We need the connector between a soft suction cup and a robot's vacuum port: 50,000 a year, under 4 g each, for indoor use. Zero is the face where the cup's top butts.

- Cup, below zero: a funnel from Ø9 narrows at 35 degrees from the axis to a soft Ø5.5 land from 2.5 to 3.5 mm, then a Ø7 pocket opens at 5.7. A stiff ring backs the neck. Glass can come within 6 mm of zero.
- The cup goes on and off by hand but holds 44 N, and 21 N sideways at 8 mm.
- Port, above: G1/8 parallel, 8 mm deep, mouth Ø9.8 to 10, flat face Ø16, no more than 7 mm from zero. Seal: O-ring 8 × 1.25.
- Tightened to 3 N m with a 13 mm spanner.
- The port end takes a Ø6.35 × 0.4 mesh disc under a press-in sleeve: pilot Ø6.45, knurl Ø6.58, 3 mm long, flange Ø7.3 × 0.3, finishing flush.

Aluminium 6061-T6 gives 2.9 g; brass would be about 9 g. Every working surface but the flats is round, so it is turned from bar in two set-ups, then the flats are milled and it is anodised.

A cone centres the cup on a 6.2 mm shank, which stretches the land enough to seal. The 6.8 mm bead holds it, and a 20 degree ramp behind lets it come off. The spigot stops at 5.4 mm, clear of the glass.

The body is 15 mm across, with flats at 12.7 mm. Its shoulder seats on metal round a groove 0.9 mm deep at the stud, which has room for the whole O-ring. The thread's crests keep the ring captive.

At its basic sizes the thread would have no room to grow: they are the upper limits of class A, and anodising and the pressed-in sleeve both swell it. So it is cut 0.09 mm under them on the diameter, at crest and root alike, and is in class A when finished.

In the stud, a 6.5 mm seat ends at a step down to the 4 mm air passage, where the mesh rests. The flange's recess is 0.45 mm deep, so the sleeve always lands on the mesh first.

The model, in build123d:

```python
"""Fitting."""

import math
from build123d import *

CUP_H = 8
FUNNEL_ANGLE = 35  # from the axis
NECK_BORE_D = 5.5  # 11 % under the spigot's shank, so that the land seals by its own tension, also under a sideways load
CATCH_Z = 4.5  # the land's lower edge, up from the cup's free lip, which is CUP_H below zero
BODY_D = 15
BODY_H = 5
BODY_CHAMFER = 1
FLATS = 12.7  # takes a 13 mm spanner; tighten to 3 N m
STUD_L = 7
STUD_END_D = 8.4
THREAD_ALLOWANCE = 0.09  # under the basic sizes, so that the thread is in class A once anodised and swollen by the filter sleeve
THREAD_D = 9.728 - THREAD_ALLOWANCE  # G1/8 A, ISO 228-1
THREAD_ROOT_D = 8.566 - THREAD_ALLOWANCE
THREAD_PITCH = 0.907  # 28 threads an inch, right-handed
THREAD_ANGLE = 55
THREAD_ROOT_W = 0.15  # the standard's round crests and roots are drawn flat
THREAD_RUN_OUT = 5.7  # where the thread's groove ends, in the relief
THREAD_BACK_CHAMFER = 0.5
RELIEF_D = 8.3
RELIEF_L = 1.9
GROOVE_D = 11.5
GROOVE_BLEND_R = 0.2  # at the stud; the tool's heel leaves the outer corner sharp
GROOVE_DEPTH = 0.9  # at the stud; the floor rises along the tool's edge to 0.8 at the outer wall
GROOVE_FLOOR_ANGLE = 3
RECESS_D = 7.5
RECESS_DEPTH = 0.45  # deeper than the sleeve's flange, so that the sleeve always seats on the mesh
SEAT_D = 6.5  # H7, for the filter sleeve
SEAT_LEAD_IN = 0.3
PASSAGE_D = 4
PASSAGE_CHAMFER = 0.2
SPIGOT_ROOT_D = 8.8  # a cone that centres the collar in its funnel
SHANK_D = 6.2
BEAD_D = 6.8  # the cup goes on and comes off by hand, with its ring in place
BEAD_PLAY = 0.15  # overtravel, so that the land can close behind the bead
BEAD_BACK_ANGLE = 20  # the release ramp, from the cross plane
BEAD_EDGE_R = 0.15
BEAD_LAND = 0.2
SPIGOT_L = 5.4  # ends above the neck's underside, so that metal never touches the work
SPIGOT_END_D = 5.3  # enters the land freely
SLEEVE_L = 3
MESH_WIRE = 0.2
STUD_TOP = BODY_H + STUD_L
STUD_CHAMFER = (THREAD_D - STUD_END_D) / 2
RELIEF_TOP = BODY_H + RELIEF_L
GROOVE_FLOOR = BODY_H - GROOVE_DEPTH
MESH_T = 2 * MESH_WIRE
SEAT_FLOOR = STUD_TOP - SLEEVE_L - MESH_T


def slope(angle):
    return math.tan(math.radians(angle))


def corner(section, r, z):
    """The vertex of a half section at that radius and height."""
    return section.vertices().sort_by_distance((r, z, 0))[0]


def funnel_depth(wide, narrow):
    """Length of the neck's funnel, or of the spigot's cone, between two diameters."""
    return (wide - narrow) / 2 / slope(FUNNEL_ANGLE)


def bead_back():
    """Heights in the fitting at which the bead's release ramp leaves the shank and reaches the crest."""
    start = CATCH_Z - (SHANK_D - NECK_BORE_D) / 2 * slope(BEAD_BACK_ANGLE) - BEAD_PLAY - CUP_H
    return start, start - (BEAD_D - SHANK_D) / 2 * slope(BEAD_BACK_ANGLE)


def groove_floor(r):
    """Height in the fitting of the seal groove's floor at that radius."""
    return GROOVE_FLOOR + (r - RELIEF_D / 2 - GROOVE_BLEND_R) * slope(GROOVE_FLOOR_ANGLE)


def make_thread_turn():
    """One turn of the G1/8 thread's groove, from z = 0."""
    root, depth = THREAD_ROOT_D / 2, 0.7 * THREAD_PITCH
    foot, mouth = THREAD_ROOT_W / 2, THREAD_ROOT_W / 2 + depth * slope(THREAD_ANGLE / 2)
    with BuildPart() as turn:
        with BuildLine() as path:
            Helix(THREAD_PITCH, THREAD_PITCH, root)
        with BuildSketch(Plane.XZ):
            Polygon((root, -foot), (root + depth, -mouth), (root + depth, mouth), (root, foot), align=None)
        sweep(path=path.line, is_frenet=True)
    return turn.part


body, stud, relief = BODY_D / 2, THREAD_D / 2, RELIEF_D / 2
seat, passage, recess_floor = SEAT_D / 2, PASSAGE_D / 2, STUD_TOP - RECESS_DEPTH
turn, turns = make_thread_turn(), math.ceil((STUD_TOP + THREAD_PITCH / 2 - THREAD_RUN_OUT) / THREAD_PITCH)
bead, shank, (back, crest) = BEAD_D / 2, SHANK_D / 2, bead_back()
with BuildPart() as fitting:
    with BuildSketch(Plane.XZ) as section:
        Polygon((0, -SPIGOT_L), (SPIGOT_END_D / 2, -SPIGOT_L), (bead, crest - BEAD_LAND), (bead, crest),  # bead
                (shank, back), (shank, -funnel_depth(SPIGOT_ROOT_D, SHANK_D)), (SPIGOT_ROOT_D / 2, 0),  # shank and cone
                (body, 0), (body, BODY_H - BODY_CHAMFER), (body - BODY_CHAMFER, BODY_H),  # body
                (GROOVE_D / 2, BODY_H), (GROOVE_D / 2, groove_floor(GROOVE_D / 2)), (relief, groove_floor(relief)),  # seal groove
                (relief, RELIEF_TOP), (stud, RELIEF_TOP + THREAD_BACK_CHAMFER),  # relief
                (stud, STUD_TOP - STUD_CHAMFER), (STUD_END_D / 2, STUD_TOP), (0, STUD_TOP), align=None)
        fillet(corner(section, bead, crest), BEAD_EDGE_R)
        fillet(corner(section, relief, GROOVE_FLOOR), GROOVE_BLEND_R)
    revolve(axis=Axis.Z)
    # Thread
    with Locations([(0, 0, THREAD_RUN_OUT + k * THREAD_PITCH) for k in range(turns)]):
        add(turn, mode=Mode.SUBTRACT)
    # Air passage, with the step for the mesh, the sleeve's seat and the recess for its flange
    with BuildSketch(Plane.XZ):
        Polygon((0, -SPIGOT_L), (passage + PASSAGE_CHAMFER, -SPIGOT_L), (passage, PASSAGE_CHAMFER - SPIGOT_L),
                (passage, SEAT_FLOOR), (seat, SEAT_FLOOR),
                (seat, recess_floor - SEAT_LEAD_IN), (seat + SEAT_LEAD_IN, recess_floor),
                (RECESS_D / 2, recess_floor), (RECESS_D / 2, STUD_TOP), (0, STUD_TOP), align=None)
    revolve(axis=Axis.Z, mode=Mode.SUBTRACT)
    # Spanner flats
    with BuildSketch():
        with GridLocations(0, FLATS + BODY_H, 1, 2):
            Rectangle(BODY_D, BODY_H)
    extrude(amount=BODY_H, mode=Mode.SUBTRACT)

result = fitting.part
```
